- Job: close the back of a tethered pipe crawler and carry everything that connects there.
- Datum: hull rear face, middle plane (x), floor under the wheels (z).
- Hull end: 70 mm wide, z 14 to 90, with a belly channel 61 mm wide and 4.5 mm deep. Opening 40 × 46 mm, centred at z 53, corner radius 8, O-ring in the hull around it. M3 threads at x ±29, z 26 and 80.
- Tether socket M20 × 1, thread 12 mm long, at x 0, z 44; its nut is 27 mm across.
- Rear camera M14 × 1, 18 mm deep, flange 17 mm, at x −9, z 65.
- Fill valve M8 × 1, thread 8 mm long, at x 10, z 65.
- Socket, camera and valve each bring an O-ring under the flange, which seals on the cover's outer face.
- Tow eye: two M4 screws at x ±13, z 25. It pulls 300 N rearward at z 15.5.
- Gas proof 1 bar; sewage outside.
- Yearly need: 200.

Three sealed fittings and a 300 N pull share one small face. The cover is milled from 6061-T6 and anodised, 20 mm thick, with a pocket behind the fittings that leaves an 8 mm wall. That gives the valve its full thread, and the 18 mm camera stays within the cover's depth.

The pocket ends at z 32. The tow threads at z 25 therefore sit in solid metal and stay blind, 9.5 mm deep.

The pull tries to tip the cover about its top edge: 300 N × 74.5 mm puts about 170 N on each lower M3 screw. Gas on 45 × 51 mm adds 57 N. Heads are sunk 6 mm.

A 2 mm lip fits the hull opening with 0.1 mm play a side. The belly channel carries through. Seen from behind, 0.85 mm remains between tether nut and camera flange.

CAD program (build123d, mm):

```python
"""Rear cover: x from the middle plane, y rearward from the front axle (the hull's rear face is at y = 214), z up from the floor."""

import math
from functools import cache
from build123d import *

MODULE = 1
TEETH = 45
GEAR_PITCH = MODULE * TEETH
AXLE_YS = [2 * GEAR_PITCH * k for k in range(3)]
MID_Y, DRIVE_Y = AXLE_YS[1:]
SIDES = (1, -1)
PITCH = {2: 0.4, 2.5: 0.45, 3: 0.5, 4: 0.7, 5: 0.8}
CLEAR = {2: 2.4, 2.5: 2.9, 3: 3.4, 4: 4.5, 5: 5.5}
M3_COUNTERBORE = 6
PLAY = 0.05  # the lip has twice this a side
HULL_W = 70
HULL_BOTTOM = 14
HULL_TOP = 90
HULL_X = HULL_W / 2
HULL_L = 248
HULL_REAR = MID_Y + HULL_L / 2
CHANNEL_W, CHANNEL_DEEP = 61, 4.5
HATCH_W, HATCH_H, HATCH_Z, HATCH_R = 40, 46, 53, 8  # rear opening
COVER_LIP = 2
REAR_T, REAR_WALL, REAR_EDGE, REAR_SINK = 20, 8, 2, 6
REAR_Y = HULL_REAR + REAR_T
REAR_SCREWS = [(s * 29, z) for s in SIDES for z in (26, 80)]
TETHER_Z = 44
TETHER_M = 20
REAR_CAMERA_AT, REAR_CAMERA_M, VALVE_AT, VALVE_M = (-9, 65), 14, (10, 65), 8
TOW_Z = 25
TOW_SCREW_X = 13
TOW_TAP = 9.5
DOWN = (Align.CENTER, Align.CENTER, Align.MAX)
AHEAD = Plane.XZ  # its normal points forward
ASTERN = Plane(origin=(0, 0, 0), x_dir=(-1, 0, 0), z_dir=(0, 1, 0))


def broken(corners):
    """The corners (u, v) of an outline; one written (u, v, c) is chamfered by c."""
    points = []
    for k, (u, v, *size) in enumerate(corners):
        for other in (corners[k - 1], corners[(k + 1) % len(corners)]) if size else ():
            share = size[0] / math.hypot(other[0] - u, other[1] - v)
            points.append((u + (other[0] - u) * share, v + (other[1] - v) * share))
        points += [] if size else [(u, v)]
    return points


def section(corners, plane=Plane.XZ):
    with BuildSketch(plane) as sketch:
        with BuildLine():
            Polyline(*broken(corners), close=True)
        make_face()
    return sketch.sketch


def drilled(d, depth):
    Cylinder(d / 2, depth, align=DOWN, mode=Mode.SUBTRACT)


def core_depth(m, depth):
    return depth + 1.6 * PITCH[m]


def tapped(m, depth):
    drilled(m, depth)
    drilled(m - PITCH[m], core_depth(m, depth))


@cache
def hatch(grow=0):
    with BuildSketch() as sketch:
        with Locations((0, HATCH_Z)):
            RectangleRounded(HATCH_W + 2 * grow, HATCH_H + 2 * grow, HATCH_R + grow)
    return sketch.sketch


def hull_section(top):
    """Corners of the body's section, with the channel along the belly."""
    half = [(CHANNEL_W / 2 - CHANNEL_DEEP, HULL_BOTTOM + CHANNEL_DEEP), (CHANNEL_W / 2, HULL_BOTTOM), (HULL_X, HULL_BOTTOM), (HULL_X, top)]
    return half + [(-x, z) for x, z in reversed(half)]


REAR_PORTS = [((0, TETHER_Z), TETHER_M), (REAR_CAMERA_AT, REAR_CAMERA_M), (VALVE_AT, VALVE_M)]

outside = AHEAD.offset(-REAR_Y)
with BuildPart() as cover:
    with Locations((0, HULL_REAR + REAR_T / 2, (HULL_BOTTOM + HULL_TOP) / 2)):
        Box(HULL_W, REAR_T, HULL_TOP - HULL_BOTTOM)
    chamfer(cover.edges().group_by(Axis.Y)[-1].sort_by(Axis.Z)[1:], REAR_EDGE)
    extrude(section(hull_section(HULL_TOP), outside), REAR_T, dir=(0, -1, 0), mode=Mode.INTERSECT)
    extrude(ASTERN.offset(HULL_REAR) * hatch(-2 * PLAY), -COVER_LIP)
    extrude(ASTERN.offset(REAR_Y - REAR_WALL) * hatch(-COVER_LIP), -REAR_T, mode=Mode.SUBTRACT)
    for (x, z), m in REAR_PORTS:
        with Locations(Pos(x, REAR_Y, z) * ASTERN.location):
            drilled(m, REAR_WALL)
    with Locations([Pos(x, REAR_Y, z) * ASTERN.location for x, z in REAR_SCREWS]):
        drilled(M3_COUNTERBORE, REAR_SINK)
        drilled(CLEAR[3], REAR_T)
    with Locations([Pos(s * TOW_SCREW_X, REAR_Y, TOW_Z) * ASTERN.location for s in SIDES]):
        tapped(4, TOW_TAP)

result = cover.part
```
